Closes the rear of a sealed underwater thruster after its motor is in, and lets two leads out.

Distances are inward from the rear face:

- The ABS housing has a mouth 28.6 mm across at the rear face. It narrows by 0.7° a side to a step at 5.5 mm. Outside, the housing measures 30.45 mm across at the rear face, taken to a sharp corner, and widens inward by 0.6° a side. The housing's outer corner has a 2.5 mm radius, and the closure should continue it.
- Liquid epoxy stands inside up to 4.7 mm when the closure goes in. The trapped air must get out.
- The leads, 1.7 mm across and 2.5 mm apart, leave on the centre line. A rubber grommet, fitted from outside after the epoxy has set, seals them. It has a rim 10 × 0.8 mm and a body 8.8 mm across when free, 3.9 mm long overall, and needs an 8 mm hole.
- One metre of water presses with 6.3 N.

We need 50,000 a year.

I use ABS, like the housing, so both swell and shrink together and the epoxy bonds equally to each. It is injection moulded, parted at the edge of the outer face.

The plate is 2 mm thick. A skirt runs down to the housing's step with 0.1 mm of play a side, and so dips 0.8 mm into the wet epoxy, which seals the whole circumference. The 8 mm gland in the middle stays open meanwhile and vents the air.

The gland is 2.8 mm deep from the outer face, in a boss with a 1.5 mm wall that keeps it round when the grommet is squeezed in. A recess 10.2 mm across and 0.8 mm deep takes the grommet's rim flush, and a cone below it leads the rubber into the hole.

The model, in CadQuery:

```python
"""Rear closure. Z runs inward along the axis from the middle of the housing, so the rear face lies at z = -25."""

import math
import cadquery as cq

DRAFT = 0.6  # the housing tapers so much both ways from its parting line, at BAND_X
CORE_DRAFT = 0.7
SLOPE, CORE_SLOPE = math.tan(math.radians(DRAFT)), math.tan(math.radians(CORE_DRAFT))
LEAD_IN = 0.3
MOULDED_PLAY = 0.1  # a side, where a moulding slips into its place
SHELL_D, SHELL_L, SHELL_END_R = 31, 50, 2.5
MOUTH_D, MOUTH_L = 28.6, 5.5  # step for the closure
CLOSURE_T, CLOSURE_GAP = 2, 0.1
GLAND_D, GLAND_L, GLAND_WALL = 8, 2.8, 1.5  # the open gland vents the shell while the closure is bonded
GROMMET_RIM_D, GROMMET_RIM_T = 10, 0.8  # takes the water's pressure
BAND_X = 1.2
NOSE_X, TAIL_X = SHELL_L / 2, -SHELL_L / 2
STEP_X = TAIL_X + MOUTH_L


def turned(*corners):
    """A half section (radius, z) revolved about Z."""
    return cq.Workplane("XZ").polyline(corners).close().revolve(360, (0, 0), (0, 1))


def shell_r(z):
    return SHELL_D / 2 - SLOPE * abs(z - BAND_X)


def mouth_r(z):
    return MOUTH_D / 2 - CORE_SLOPE * (z - TAIL_X)


def skin():
    """The outside of shell and closure together."""
    return (
        turned((0, TAIL_X), (shell_r(TAIL_X), TAIL_X), (SHELL_D / 2, BAND_X), (shell_r(NOSE_X), NOSE_X), (0, NOSE_X))
        .faces("<Z or >Z").edges().fillet(SHELL_END_R)
    )


def make_closure():
    floor, seat, gland_end = TAIL_X + CLOSURE_T, TAIL_X + GROMMET_RIM_T, TAIL_X + GLAND_L
    rim, recess, boss = mouth_r(STEP_X) - CLOSURE_GAP, GROMMET_RIM_D / 2 + MOULDED_PLAY, GLAND_D / 2 + GLAND_WALL
    floor_circles = cq.selectors.BoxSelector((-1, -1, floor - 0.1), (1, 1, floor + 0.1))
    closure = turned(
        (recess, TAIL_X - 1), (mouth_r(TAIL_X - 1) - CLOSURE_GAP, TAIL_X - 1), (rim + CORE_SLOPE * LEAD_IN, STEP_X - LEAD_IN), (rim - 0.15, STEP_X),
        (rim - 1.3, STEP_X), (rim - 1.4, floor), (boss + 0.05, floor), (boss, gland_end), (GLAND_D / 2, gland_end),
        (GLAND_D / 2, seat + 2 * LEAD_IN), (GLAND_D / 2 + LEAD_IN, seat), (recess, seat))
    closure = closure.edges(floor_circles).edges(cq.selectors.RadiusNthSelector(-1)).fillet(0.6)
    closure = closure.edges(floor_circles).edges(cq.selectors.RadiusNthSelector(0)).fillet(0.5)
    return closure.intersect(skin())


result = make_closure()
```
